The cup frame of a vacuum gripper floats on four upright posts that slide in ball bushes. When the robot lifts, the frame and its load hang from the posts' upper ends, so each post needs a stop that lands on its bush.

The post is 20 mm thick, with an M8 thread in its end; an M8 hexagon bolt, 13 mm across flats, holds the stop. The bush's end face is a ring from 20 to 32 mm. Reckon with 900 N on each stop, which is 180 kg on four posts, doubled for a hard lift. The frame drops back onto the stops after every pick, through up to 12 mm. Indoor use, sometimes wet. 2,400 a year.

A flat disc under the bolt is the simplest stop. At 34 mm it covers the bush's whole end face with 1 mm to spare, so the landing spreads over the full ring and leaves no dent at an edge.

The load acts at a mean radius of 13 mm and the bolt's head holds at 6.5. At 5 mm thick, 900 N bends the disc with about 34 MPa. Mild steel S235 has ample reserve for the knocks as the frame drops back.

The 8.4 mm hole keeps the disc close to centre on its M8 bolt. The disc is laser-cut from sheet and zinc-plated against rust.

The part in FreeCAD (millimetres):

```python
"""Guide washer."""

import FreeCAD as App
import Part
from FreeCAD import Vector

# hangs the load on the end of the bush
washer = Part.makeCylinder(34 / 2, 5)
hole = Part.makeCylinder(8.4 / 2, 5)

result = washer.cut(hole)
Part.show(result)
```
